In an air-driven lift the cylinder moves and the piston stands still; this rod holds the piston up from the base. Measured from the base's underside, the base offers an M5 thread through a 5 mm floor with a 2.5 mm lock nut on top, and the piston's lower face must sit at 77.5 mm, where it has an M5 thread 10.3 mm deep. A lip seal for a 6 mm rod slides along it, its lowest lip coming down to 16.8 mm, and must be pushed on from the lower end over the thread. The rod carries 121 N of push and 104 N of pull at 6 bar, half as much again at proof test. Its height is adjusted from below after assembly, and its end may not stand out of the base. Yearly need: 1,500.

Both threads are M5, so both are smaller than the 6 mm seal and it passes over the lower one. A cone 1.5 mm long leads the lips from the thread onto the shank. It ends at 12.5 mm, so the seal at its lowest, 16.8 mm, always runs on the ground surface.

The rod is turned from stainless steel 303, which needs no plating under the seal, and ground centreless to 5.96 mm. The upper end has a square shoulder at 77.5 mm for the piston and a 9 mm stud. Its relief groove, 3.8 mm across, is the weakest section: at proof the pull is 156 N, and 156 / 11.3 = 14 MPa.

The lower thread is 11 mm long, which covers floor and nut with some to spare. A slot 1 mm wide and 1.2 mm deep across the lower end takes a screwdriver, so the rod can be turned until it is flush.

CAD program (FreeCAD, mm):

```python
"""Lift rod."""

import FreeCAD as App
import Part
from FreeCAD import Vector

PITCH = {3: 0.5, 4: 0.7, 5: 0.8}  # ISO metric coarse
RELIEF = {3: (2.2, 1.3), 5: (3.8, 1.6)}  # diameter and width of a thread's relief groove
RUN = 0.04  # play of a running fit
BASE_T = 11.5
BUMPER_T = 2.5
COVER_T = 4
LIFT_ROD_D = 6
LIFT_STROKE = 50
LIFT_THREAD = 5
LIFT_FOOT_L, LIFT_STUD_L, ROD_SLOT_W, ROD_SLOT_DEPTH = 11, 9, 1, 1.2
SEAL_RAMP = 1.5  # length of the cone that leads a seal onto a rod
GLAND_L = 6
PAD_T = 3.5
COVER_Z = BASE_T + BUMPER_T
BODY_Z = COVER_Z + COVER_T
PAD_Z = BODY_Z + GLAND_L + LIFT_STROKE
LIFT_PISTON_Z = PAD_Z + PAD_T


def turned(*points):
    """Revolves a half section of (diameter, z) points about z."""
    section = [Vector(d / 2, 0, z) for d, z in points]
    face = Part.Face(Part.makePolygon(section + section[:1]))
    return face.revolve(Vector(0, 0, 0), Vector(0, 0, 1), 360)


def thread_tip(d, tip, way):
    """The chamfer at the end of a thread that points along way."""
    lead = 0.75 * PITCH[d]
    return [(d, tip - way * lead), (d - 2 * lead, tip)]


def stud(d, shoulder, tip):
    """A threaded end, from its shoulder over the relief to its chamfered tip."""
    (neck, width), way = RELIEF[d], 1 if tip > shoulder else -1
    return [(neck, shoulder), (neck, shoulder + way * width), (d, shoulder + way * width), *thread_tip(d, tip, way)]


d, top = LIFT_ROD_D - RUN, LIFT_PISTON_Z + LIFT_STUD_L
rod = turned((0, 0), *thread_tip(LIFT_THREAD, 0, -1)[::-1], (LIFT_THREAD, LIFT_FOOT_L), (d, LIFT_FOOT_L + SEAL_RAMP),
             (d, LIFT_PISTON_Z), *stud(LIFT_THREAD, LIFT_PISTON_Z, top), (0, top))
slot = Part.makeBox(LIFT_ROD_D, ROD_SLOT_W, ROD_SLOT_DEPTH, Vector(-LIFT_ROD_D / 2, -ROD_SLOT_W / 2, 0))

result = rod.cut(slot)
Part.show(result)
```
